Each drive wheel of a 3 kg floor robot hangs on an arm that holds its motor and gears. Design the deep half of the left arm. Datum: the motor shaft's axis and the motor's front face, z = 0; x runs to the wheel's axle, z away from the motor.

1. Motor: 24.4 mm across, 30.8 mm long, 6.4 mm nose, two M2.5 holes 17 mm apart.
2. The arm swings 28 degrees about the motor's axis in saddles at z = -0.5 to -2.6 and -20.3 to -22.4. Their seat is 29.0 mm at z = 0 and narrows by 0.5 degrees a side.
3. Gear shafts at x = 14 and 32 are fixed 2 mm pins. Wheel tips reach 11.4, 14.8 and, at x = 55.2, 19.0 mm.
4. The axle at x = 55.2 has an 8 x 16 x 5 ball bearing at z = -3 to 2.
5. The wheel's centre is at z = -10.2, its hollow 49 mm wide and free to z = -7 round a 10.4 mm hub. The cover meets at z = 10 and carries the axle at z = 14.7.
6. A spring pulls 18.5 N toward +x at x = -5, y = 24.5, z = 6. The horn that holds it also ends the drop: at 28 degrees it meets a stop on the wheel housing, 3.5 mm from the spring's point and at z = -1.4 to 2, and bends the lever of the drop switch.
7. Worst wheel load: 29 N. 60,000 a year.

Shaft centres must hold under load, so I choose nylon with 30% glass, moulded.

The motor's sleeve is also the pivot. It is 22.6 mm long, reaches both saddles and has 0.1 mm of play all round. It tapers outside with the seat and opens inside, so its wall goes from 2.15 mm at the face to about 1.75 mm at the end, and it leaves the mould freely.

The wheel overhangs the bearing, which therefore takes 29 x 24.9 / 15.2 = 48 N. Its seat stands in a 20 mm boss that reaches into the wheel's hollow, to z = -4.5. The seat is 0.09 mm tight, and a ground core pin forms it.

The case has 2 mm walls and follows the gears, with a nose of 22 mm radius round the last one. Short bosses take the pins in 1.98 mm holes. The spring's horn is a 2 mm web with a boss that rises to the cover, so a screw can hold both ends. The web's round end, of 3.5 mm radius, meets the stop and the switch.

Above the horn's web only the upper mould half can form the case's outer wall. The rest of that wall widens toward the cover; here it would lean out over the web by 8 x tan 0.6° = 0.08 mm and catch. So above the web the wall leans the other way: it stands 0.17 mm further out than the rest at z = 2, and is flush with it at z = 10. This strip is as wide as the web at its foot and widens upward by 3 degrees a side, because the mould halves shut on each other there.

CAD program (build123d, mm):

```python
"""Left arm case."""

import math
from build123d import *

DRAFT = 0.6
SHUT_OFF = 3
THIN = 2.0
PLAY = 0.3
LEAD_IN = 0.5
CUT = Mode.SUBTRACT
PILOT = 2.3
SMALL_PILOT = 1.8
BOSS = 6.2
SMALL_BOSS = 5
PINION, FIRST_WHEEL = (0.5, 12, 0.3), (0.5, 44, -0.3)
FIRST_PINION, SECOND_WHEEL = (0.6, 12, 0.3), (0.6, 48, -0.3)
SECOND_PINION, AXLE_WHEEL, SPINDLE_WHEEL = (0.8, 12, 0.3), (0.8, 46, -0.3), (0.8, 36, -0.3)
CASE_SPLIT = 10
GEAR_Z = (2.8, 13.2)
PIN_Z = (1, 15)
PIN_SEAT = 1.98
EAR_R = 3
SPIGOT_H = 1.3
WHEEL_MOTOR = (24.4, 30.8, 2, 17)
MOTOR_BOSS = 6.4
SLEEVE_D, SLEEVE_L, ARM_NOSE_R = 29, 22.6, 22
HORN = (-5, 24.5)
HORN_R = 3.5
AXLE_Z = (-13, -3)
BEARING_D = 16
BEARING_PRESS = 0.09


def tan(angle):
    return math.tan(math.radians(angle))


def polar(radius, angle, about=(0, 0)):
    return (about[0] + radius * math.cos(math.radians(angle)), about[1] + radius * math.sin(math.radians(angle)))


def belt(*circles):
    """A line drawn tight round circles (x, y, r), anticlockwise; a negative radius is an inside corner."""

    def wire(inset, z):
        pairs = list(zip(circles, circles[1:] + circles[:1]))
        normals = [math.degrees(math.atan2(b[1] - a[1], b[0] - a[0]) - math.acos((a[2] - b[2]) / math.dist(a[:2], b[:2]))) for a, b in pairs]
        edges = []
        for k, (a, b) in enumerate(pairs):
            on = lambda c, angle: (*polar(c[2] - inset, angle, c), z)
            sweep = (normals[k] - normals[k - 1]) % 360 - (360 if a[2] < 0 else 0)
            edges.append(Edge.make_three_point_arc(*(on(a, normals[k - 1] + sweep * t) for t in (0, 0.5, 1))))
            edges.append(Edge.make_line(on(a, normals[k]), on(b, normals[k])))
        return Wire(edges)

    return wire


def circle(d):
    return lambda inset, z: Wire.make_circle(d / 2 - inset, Plane.XY.offset(z))


def true_plane(face):
    """A flat side of a loft as a plane."""
    if face.geom_type == GeomType.BSPLINE and face.is_planar:
        return Face(Wire.make_polygon([face.position_at(u, v) for u, v in ((0, 0), (1, 0), (1, 1), (0, 1))]))
    return face


def Lofted(outline, *levels, on=Plane.XY, mode=Mode.ADD):
    """An outline lofted straight from level to level, each as (inset, z)."""
    lofted = Solid.make_loft([outline(*level) for level in levels], ruled=True)
    return BasePartObject(Solid(Shell([true_plane(face) for face in lofted.faces()])).fix().transform_shape(on.reverse_transform), mode=mode)


def Drafted(outline, z0, z1, inset=0, draft=DRAFT, on=Plane.XY, mode=Mode.ADD):
    """An outline extruded from z0, where it has its size, to z1, narrowing by the draft."""
    return Lofted(outline, (inset, z0), (inset + abs(z1 - z0) * tan(draft), z1), on=on, mode=mode)


def Straight(outline, z0, z1, inset=0, on=Plane.XY, mode=Mode.ADD):
    """An outline extruded without draft."""
    return BasePartObject(Solid.extrude(Face(outline(inset, z0)), (0, 0, z1 - z0)).transform_shape(on.reverse_transform), mode=mode)


def Cored(d, z0, z1, on=Plane.XY, mode=CUT):
    """A hole that a drafted pin forms from z0 to z1; d is its size half way."""
    return Drafted(circle(d), z0, z1, -abs(z1 - z0) / 2 * tan(DRAFT), DRAFT, on, mode)


def screw_boss(z0, z1, small=False, floor=None):
    """A boss from z0 to z1, cored for a thread-forming screw down to floor."""
    Drafted(circle(SMALL_BOSS if small else BOSS), z1, z0, draft=-DRAFT)
    Cored(SMALL_PILOT if small else PILOT, z1, z0 if floor is None else floor)


def bore(d, mouth, floor, lead_in=LEAD_IN):
    """A hole without draft, with a chamfer at its mouth."""
    Lofted(circle(d), (-lead_in, mouth), (0, mouth + math.copysign(lead_in, floor - mouth)), (0, floor), mode=CUT)


def spacing(a, b):
    return a[0] * (a[1] + b[1]) / 2


WHEEL_MESHES = [(PINION, FIRST_WHEEL), (FIRST_PINION, SECOND_WHEEL), (SECOND_PINION, AXLE_WHEEL)]
SIDE_MESHES = [(PINION, FIRST_WHEEL), (FIRST_PINION, SECOND_WHEEL), (SECOND_PINION, SPINDLE_WHEEL)]
WHEEL_SHAFTS, SIDE_SHAFTS = ([(sum(spacing(*mesh) for mesh in meshes[:k]), 0) for k in range(4)] for meshes in (WHEEL_MESHES, SIDE_MESHES))
ARM_L = WHEEL_SHAFTS[3][0]
ARM_OUTLINE = belt((0, 0, SLEEVE_D / 2 + PLAY), (ARM_L, 0, ARM_NOSE_R))
ARM_EARS = [polar(SLEEVE_D / 2 + 2.6, 205), (ARM_L + ARM_NOSE_R + 2.4, 0)]


def case_body(outline, shafts, ears, motor, ear_hole, radius=0):
    """The deep half of a gear case: the motor's seat, the bosses that the pins are pressed into, the ears and the rebate for the cover."""
    Drafted(outline, CASE_SPLIT, 0)
    with Locations(*ears):
        Drafted(circle(2 * EAR_R), CASE_SPLIT, 0)
    room = Drafted(outline, CASE_SPLIT, THIN, inset=THIN, mode=Mode.PRIVATE).solid()
    add(room.fillet(radius, room.edges().group_by(Axis.Z)[0]) if radius else room, mode=CUT)
    Straight(outline, CASE_SPLIT, CASE_SPLIT - SPIGOT_H - 0.1, inset=THIN / 2, mode=CUT)
    with Locations(*shafts[1:3]):
        Straight(circle(4.6), THIN, GEAR_Z[0] - 0.2)
        bore(PIN_SEAT, GEAR_Z[0] - 0.2, PIN_Z[0], PLAY)
    with Locations(*ears):
        Cored(ear_hole, CASE_SPLIT, 0)
    Straight(circle(MOTOR_BOSS + 0.1), 0, THIN, mode=CUT)
    with GridLocations(1, motor[3], 1, 2):
        Straight(circle(2.7), 0, THIN, mode=CUT)


HORN_WEB = belt((-1, SLEEVE_D / 2 - 4, 5.5), (*HORN, HORN_R))

with BuildPart() as case:
    Straight(HORN_WEB, 0, THIN)
    with BuildPart():  # above the web the upper mould half forms the case's wall, which therefore narrows upward
        Drafted(ARM_OUTLINE, CASE_SPLIT, THIN, draft=-DRAFT)
        Drafted(HORN_WEB, THIN, CASE_SPLIT, draft=-SHUT_OFF, mode=Mode.INTERSECT)
    with Locations(HORN):
        screw_boss(THIN, CASE_SPLIT, small=True)
    case_body(ARM_OUTLINE, WHEEL_SHAFTS, ARM_EARS, WHEEL_MOTOR, SMALL_PILOT, THIN / 2)
    with BuildPart():  # the motor's sleeve is the arm's pivot
        Drafted(circle(SLEEVE_D - 0.2), 0, -SLEEVE_L, draft=0.5)
        Drafted(circle(WHEEL_MOTOR[0] + 0.1), 0, -SLEEVE_L, draft=-0.5, mode=CUT)
    with Locations(WHEEL_SHAFTS[3]):
        Drafted(circle(BEARING_D + 4), 0, AXLE_Z[1] - 1.5)
        bore(BEARING_D - BEARING_PRESS, THIN, AXLE_Z[1])
        Straight(circle(BEARING_D - 2.6), AXLE_Z[1] - 2, 0, mode=CUT)

result = case.part
```
